- Keeps the tail of a 4 kg floor robot from scraping when it tips back over a door sill. On level ground it hangs free.
- Turns on a fixed steel pin of 2 mm diameter, 10.7 mm above the ground.
- Sits between two lugs with inner faces 13.8 mm apart. The lugs reach down to 2.3 mm below the pin's axis.
- The slot round it ends 4.5 mm behind the axis and 4.8 mm ahead of it.
- Load: at worst the whole 40 N, briefly, with grit about.
- It must not mark wooden floors, and gets no grease.
- Quantity: 200,000 a year.

The roller has to touch before the lugs do, and still turn in its slot. A radius of 4 mm stands 1.7 mm below the lugs and leaves 0.5 mm to the slot's nearer end. The lowest point is then 6.7 mm above the ground, so it stays clear in normal driving.

With a width of 13 mm it has 0.4 mm of play at each lug. On the pin the worst load averages 40 / (2 × 13) = 1.5 MPa. The tapered bore gathers it near the middle, but even on a fifth of the width it is 8 MPa, which PA6 bears briefly, dry on steel.

It is injection moulded, parted at mid-length. The outside is 8 mm there and narrows slightly to both ends, which lets it leave both halves of the mould. The bore does the opposite: 2.1 mm in the middle, 2.3 mm at the ends. Rounded rims of 0.5 mm keep the edges from marking the floor.

CAD program (CadQuery, mm):

```python
"""Tail roller, stood on end: the pin's axis is z, and the origin lies on it at mid-length."""

import cadquery as cq

TAIL_R = 4
TAIL_W = 13

half = TAIL_W / 2
roller = (
    cq.Workplane("XZ")
    .polyline(
        [
            (1.16, -half),
            (TAIL_R - 0.15, -half),
            (TAIL_R, 0),
            (TAIL_R - 0.15, half),
            (1.16, half),
            (1.05, 0),
        ]
    )
    .close()
    .revolve(360, (0, 0, 0), (0, 1, 0))
    .faces("|Z")
    .edges(cq.selectors.RadiusNthSelector(-1))
    .fillet(0.5)
)

result = roller
```
